- Water inlet of a laboratory condenser: a soft hose of 9 mm bore is pushed on by hand and must stay on without a clamp.
- Datum: centre of the rim it is fused to, X outward from the condenser, Z up. The rim is glass, 14 mm outside with a 10 mm bore, and stands 23.5 mm from the condenser's axis.
- A second hose leaves the condenser from a rim 28 mm lower, on the same side, and slopes down at 58°. The two hoses are about 13 mm thick and must not crowd each other.
- The hose should hang down without a kink.
- Reach: up to 41 mm from the rim.
- Load: 35 N along the hose when it is pulled off.
- Water at 1 L/min, below 0.5 bar; autoclave at 121 °C. One per condenser, 2,000 a year; no moulds.

Pulling the hose bends the root, so the force should pass close to it. After 10 mm the tube curves down by 50° on an 11 mm radius. The line of pull then passes 11.6 mm from the rim's centre, and 35 N gives 406 N mm, or about 2 MPa in the 14/10 mm root. The slope also lets the hose hang and keeps it about 8 mm clear of the lower one where they leave the condenser.

From root to grip the tube narrows evenly to 10.2 mm outside and 6.2 mm inside, with a 2 mm wall. The last 14 mm carry two rounded ridges of 11.4 mm, which stretch the hose by 27%. The nose narrows to 9.6 mm and its edge is rounded 0.8 mm, so it finds its way into the 9 mm hose.

The part is borosilicate glass 3.3, to fuse with the rim. The ridges are rolled on a glass lathe and the knee is worked in the flame, so no mould is needed.

The part in build123d (millimetres):

```python
"""Upper barb."""

from build123d import *

RIM_R = 0.8  # fire-polished edges
ROOT_D = 14
ROOT_BORE = 10
BARB_R = 11
UPPER_BARB = (10, 50, 6.5)
OLIVE_L, CREST_D, WAIST_D, NOSE_D, OLIVE_BORE = 14, 11.5, 10.2, 9.6, 6.2
CRESTS, CREST_BACK = (2.5, 8.3), 1.5
RIDGES = [point for s in CRESTS for point in ((WAIST_D / 2, s - CREST_BACK, 1), (CREST_D / 2, s, 1.5))]
OLIVE_OUT = [(WAIST_D / 2, 0), *RIDGES, (NOSE_D / 2, OLIVE_L, RIM_R)]
OLIVE_IN = [(OLIVE_BORE / 2, 0), (OLIVE_BORE / 2, OLIVE_L, RIM_R)]


def turned(points):
    """A closed profile, turned about Z."""
    with BuildPart() as part:
        with BuildSketch(Plane.XZ) as sketch:
            Polygon(*[p[:2] for p in points], align=None)
            for r, z, rounding in (p for p in points if len(p) == 3):
                fillet(sketch.vertices().sort_by_distance((r, z, 0))[0], rounding)
        revolve(axis=Axis.Z)
    return part.part


def barb_path(root, angle, neck):
    with BuildLine(Plane.XZ) as path:
        Line((0, 0), (root, 0))
        bend = JernArc((root, 0), (1, 0), BARB_R, -angle)
        Line(bend @ 1, bend @ 1 + (bend % 1) * neck)
    return path.wire()


path = barb_path(*UPPER_BARB)

root, olive = (Plane(path @ t, x_dir=(0, 1, 0), z_dir=path % t) for t in (0, 1))
with BuildPart() as part:
    for sizes, mode in (((ROOT_D, WAIST_D), Mode.ADD), ((ROOT_BORE, OLIVE_BORE), Mode.SUBTRACT)):
        for plane, d in zip((root, olive), sizes):
            with BuildSketch(plane):
                Circle(d / 2)
        sweep(path=path, multisection=True, mode=mode)
    add(olive * turned(OLIVE_OUT + OLIVE_IN[::-1]))

result = part.part
```
